This cover closes the gear case of a swinging wheel arm and carries one end of everything inside. We need 120,000 a year, one shape for left and right.

Datum: the arm's pivot axis; x toward the wheel axle, z outward, mm.
- Case rim at z 19.5: the taut outline round circles of R14 at x 0 and R19.6 at x 51.3. Its wall is 1.5 thick, with a pillar inside for the screw at x -8.2.
- 2.2 mm screws at (-8.2, 0) and (68.3, ±14.3).
- Axle at x 51.3, in a 6 x 13 x 5 bearing at z 20.5 to 25.5. Its other bearing is centred at z 4.
- 2 mm gear pins at x 14 and 30.5, ending at z 20.8. Their gears end at z 11.8 and 19.1.
- Pivot seat in the chassis: 8.4 bore, z 24.2 to 27.6.
- The wheel hub has a ring of 18.5 bore round the axle from z 25, and a face at z 27.5.

Worst load: 250 N upward on the wheel at z 32. A fixed saddle, 9 wide, stops the cover's rim above the axle. Expect grease, dust and hair.

The wheel overhangs its bearings, so this one takes 250 x 28 / 19 = 368 N. The seat touches the bearing on six flats, and this load falls on one of them. With the ring bedded 0.04 mm into the flat, the contact is 1.44 mm wide and 5 mm long, which gives 51 MPa. Glass-filled nylon, good for about 100 MPa when damp, carries it and stays stiff enough to keep the gears in mesh. It is injection moulded.

The plate is 2 mm thick and follows the case. Where the saddle lands, 250 N on 9 x 2 mm gives 14 MPa. A lip under the plate centres the cover in the case, so the bearings line up before the screws go in.

The bearing hub is 17 mm across and ends at z 27, inside the wheel's ring. Six flats grip the bearing with 0.08 mm of interference, which asks less of the moulding than a full round press fit.

Bosses hold the pin ends and reach down to z 12 and 19.3, close over the gears, to limit their end play. A stock pin may be 0.5 mm too long and end at z 21.3; bores that stopped at z 20.8 would let it hold the cover that far off the case. So the bores go to z 21.4, under 5 mm pads on the plate that rise to z 22.1. The pivot is an 8 mm trunnion, cored out to keep its wall even, with a shoulder that runs 0.1 mm from the chassis.

CAD program (build123d, mm):

```python
"""Gear cover."""

import math
from build123d import *

DRAFT = 0.7
CLEAR_S = 2.5
BOSS_S = 5.2
LEAD_IN = 0.4  # chamfer at the mouths of the pin bores
STAGES = ((0.5, 12, 44), (0.5, 12, 54), (0.8, 12, 40))  # module, pinion, wheel: 55 to 1
SHAFTS = [sum(m * (a + b) / 2 for m, a, b in STAGES[:k]) for k in range(4)]
ARM = SHAFTS[3]
ARM_X, ARM_DEEP = 84, 19.5
ARM_ENDS = ((0, 0, 14), (ARM, 0, 19.6))
ARM_SCREWS = ((-8.2, 0), (ARM + 17, 14.3), (ARM + 17, -14.3))
TRUNNION_D = 8
OUTER_CHEEK = (108.2, 111.6)
SUB = Mode.SUBTRACT


def polar(r, angle, about=(0, 0)):
    return about[0] + r * math.cos(math.radians(angle)), about[1] + r * math.sin(math.radians(angle))


def upward(face):
    return face if face.normal_at().Z > 0 else -face


def outline(*corners):
    """A polygon through (x, y) or (x, y, corner radius)."""
    face = upward(Face(Wire.make_polygon([c[:2] for c in corners])))
    for c in corners:
        if len(c) > 2 and c[2]:
            face = face.fillet_2d(c[2], [face.vertices().sort_by_distance(c[:2])[0]])
    return upward(face)


def span(x0, x1, y0, y1, r=0):
    return outline((x0, y0, r), (x1, y0, r), (x1, y1, r), (x0, y1, r))


def disc(d, at=(0, 0)):
    return Face(Wire.make_circle(d / 2, Plane((at[0], at[1], 0))))


def hexagon(flats):
    return outline(*[polar(flats / math.sqrt(3), 60 * k) for k in range(6)])


def belt(*circles):
    """The taut outline round circles (x, y, r) that stand in a row."""
    ring = list(circles) + list(circles[-2:0:-1])
    ways = [math.degrees(math.atan2(b[1] - a[1], b[0] - a[0]) - math.acos((a[2] - b[2]) / math.dist(a[:2], b[:2]))) for a, b in zip(ring, ring[1:] + ring[:1])]
    edges = []
    for k, (c, nxt) in enumerate(zip(ring, ring[1:] + ring[:1])):
        start, sweep_angle = ways[k - 1], (ways[k] - ways[k - 1]) % 360
        edges.append(Edge.make_three_point_arc(*[polar(c[2], start + sweep_angle * f, c) for f in (0, 0.5, 1)]))
        edges.append(Edge.make_line(polar(c[2], ways[k], c), polar(nxt[2], ways[k], nxt)))
    return upward(Face(Wire(edges)))


def grown(face, by):
    """An outline of lines and arcs, offset."""
    if not by:
        return face
    edges = face.outer_wire().offset_2d(by, kind=Kind.INTERSECTION).edges()
    straight = lambda e: ((e @ 0 + e @ 1) / 2 - e @ 0.5).length < 1e-6
    return upward(Face(Wire([Edge.make_line(e @ 0, e @ 1) if straight(e) else Edge.make_three_point_arc(e @ 0, e @ 0.5, e @ 1) for e in edges])))


def rise(face, start, end, draft=DRAFT, on=Plane.XY):
    """A sketch extruded from one height to another, narrowing by the draft."""
    way = Vector(0, 0, end - start)
    solid = Solid.extrude(Pos(0, 0, start) * face, way)
    if draft:
        sides = [f for f in solid.faces() if abs(f.normal_at().Z) < 0.5]
        solid = solid.draft(sides, Plane((0, 0, start), z_dir=way), draft)
    return on.location * solid


def slab(face, start, end, on=Plane.XY):
    return rise(face, start, end, 0, on)


def peg(at, d, start, end, draft=DRAFT, on=Plane.XY):
    """A round boss or cored hole, d across where it starts."""
    plane = Plane((at[0], at[1], start), x_dir=(1, 0, 0), z_dir=(0, 0, end - start))
    length = abs(end - start)
    return on.location * (Solid.make_cone(d / 2, d / 2 - length * math.tan(math.radians(draft)), length, plane) if draft else Solid.make_cylinder(d / 2, length, plane))


def hole(at, d, start, end, on=Plane.XY):
    return peg(at, d, start, end, 0, on)


def lead_in(at, d, mouth, way, size=LEAD_IN):
    """The chamfer at the mouth of a bore that runs up (1) or down (-1) from there."""
    return Solid.make_cone(d / 2 + size + 0.05, d / 2 - 0.1, size + 0.15, Plane((at[0], at[1], mouth - 0.05 * way), x_dir=(1, 0, 0), z_dir=(0, 0, way)))


def ear_plan(at, toward):
    """A screw ear on the outside of a gear case, blended into its wall."""
    root = Vector(at) + (Vector(toward) - Vector(at)).normalized() * 5
    return belt((root.X, root.Y, 4.4), (*at, BOSS_S / 2 + 0.2))


def bearing_seat(at, d, floor, mouth):
    """Six flats grip a bearing's outer ring with 0.08 of interference; it goes in over a chamfer and stops on the floor."""
    way = 1 if floor > mouth else -1
    return slab(Pos(*at) * (disc(d + 0.2) & hexagon(d - 0.08)), floor, mouth - way) + lead_in(at, d, mouth, way, 0.5)


def spigot(ends, face, *less):
    """A lip under a gear case's cover, which centres it in the case."""
    room = grown(belt(*ends), -1.6)
    return rise(room, face + 0.1, face - 2, 4) - rise(grown(room, -0.9), face - 2.1, face + 0.2) - [slab(plan, face - 3, face + 1) for plan in less]


top = ARM_DEEP + 2
with BuildPart() as part:
    add([slab(belt(*ARM_ENDS), ARM_DEEP, top), *[slab(ear_plan(p, (ARM, 0)), ARM_DEEP, top) for p in ARM_SCREWS[1:]]])
    add([peg((SHAFTS[k], 0), 5, top - 1, top + 0.6) for k in (1, 2)])  # pads over the pin bores, which have room for a pin 0.5 too long
    add([hole((0, 0), 11.4, top - 1, OUTER_CHEEK[0] - ARM_X - 0.1), peg((0, 0), TRUNNION_D, top, 28.6, 0.55), peg((ARM, 0), 17, top - 1, 27)])
    add([peg((SHAFTS[1], 0), 5.2, top - 1, 12), hole((SHAFTS[2], 0), 5, ARM_DEEP - 0.2, top - 1), spigot(ARM_ENDS, ARM_DEEP, span(-20, -6, -20, 20))])
    add([lead_in((SHAFTS[1], 0), 2, 12, 1), lead_in((SHAFTS[2], 0), 2, ARM_DEEP - 0.2, 1)], mode=SUB)
    add([bearing_seat((ARM, 0), 13, 25.5, ARM_DEEP), hole((ARM, 0), 9.6, 25, 28), peg((0, 0), 4.4, ARM_DEEP - 1, 26.8)], mode=SUB)
    add([hole((SHAFTS[k], 0), 2.02, 11, top - 0.1) for k in (1, 2)] + [hole(p, CLEAR_S, ARM_DEEP - 1, top + 1) for p in ARM_SCREWS], mode=SUB)

result = part.part
```
